Before a stack of battery plates slides into its plastic case, its bottom and both broad faces need protection from scuffing, and a second layer of insulation.

- Stack: 97.2 mm wide and 32.8 mm thick at the base, 206 mm high, each broad face leaning out 0.5°. The narrow sides are already covered.
- Case: 34.3 mm between its broad walls at the base, leaning out alike. At least 0.5 mm a side must stay free after this part and 0.05 mm of tape are on.
- It goes on from below and is then held by tape wound round the stack.
- The top stays open for the electrical connections.
- Soaked in carbonate electrolyte for life.
- 100,000 a year.

Between stack and case there is about 0.75 mm a side. Taking off 0.5 mm of play and the tape leaves 0.2 mm, so the cover is a film 0.2 mm thick. Polypropylene insulates and survives the electrolyte.

A moulded box this thin and 206 mm deep would not fill. A flat blank, cut with a steel-rule die and folded hot on two lines, does the job with cheap tooling.

Folded, it is a U. The bottom goes under the stack and the two flaps lean out 0.5° with the faces and end at 206 mm, level with the stack. It is 97.2 mm wide, the full width of the base. The folds have a 0.2 mm inside radius, so the film lies close to the stack's lower edges. There are no side flaps, since the narrow sides are covered, and no fastenings, since the tape holds it.

The part in build123d (millimetres):

```python
"""Sleeve."""

from collections import namedtuple
from math import radians, tan
from build123d import *

DRAFT = 0.5
PAIRS, POS_T, NEG_T, FILM_T = 40, 0.18, 0.12, 0.03
POS_W = 89
POS_H = 200
OVERHANG = 1.5
STACK_W = 94
SPACER_T = 3.6
CHEEK_T = 1.6
SLEEVE_T = 0.2
SLEEVE_R = 0.2
Plate = namedtuple("Plate", "wide high thick count")
NEGATIVE = Plate(POS_W + 2 * OVERHANG, POS_H + 2 * OVERHANG, NEG_T, PAIRS + 1)
PLATE_PITCH = POS_T + NEG_T + 2 * FILM_T
PACK_T = PAIRS * PLATE_PITCH + NEG_T + 2 * FILM_T
STACK_T = SPACER_T + 2 * PACK_T
STACK_H = NEGATIVE.high + 2 * OVERHANG
SPACER_W = STACK_W + 2 * CHEEK_T


def slope(angle):
    return tan(radians(angle))


low, high = ((STACK_T + SLEEVE_T) / 2 + z * slope(DRAFT) for z in (0, STACK_H))
with BuildPart() as part:
    with BuildSketch(Plane.YZ):
        with BuildLine():
            FilletPolyline((-high, STACK_H), (-low, -SLEEVE_T / 2), (low, -SLEEVE_T / 2), (high, STACK_H),
                           radius=SLEEVE_R + SLEEVE_T / 2)
        trace(line_width=SLEEVE_T)
    extrude(amount=SPACER_W / 2, both=True)

result = part.part
```
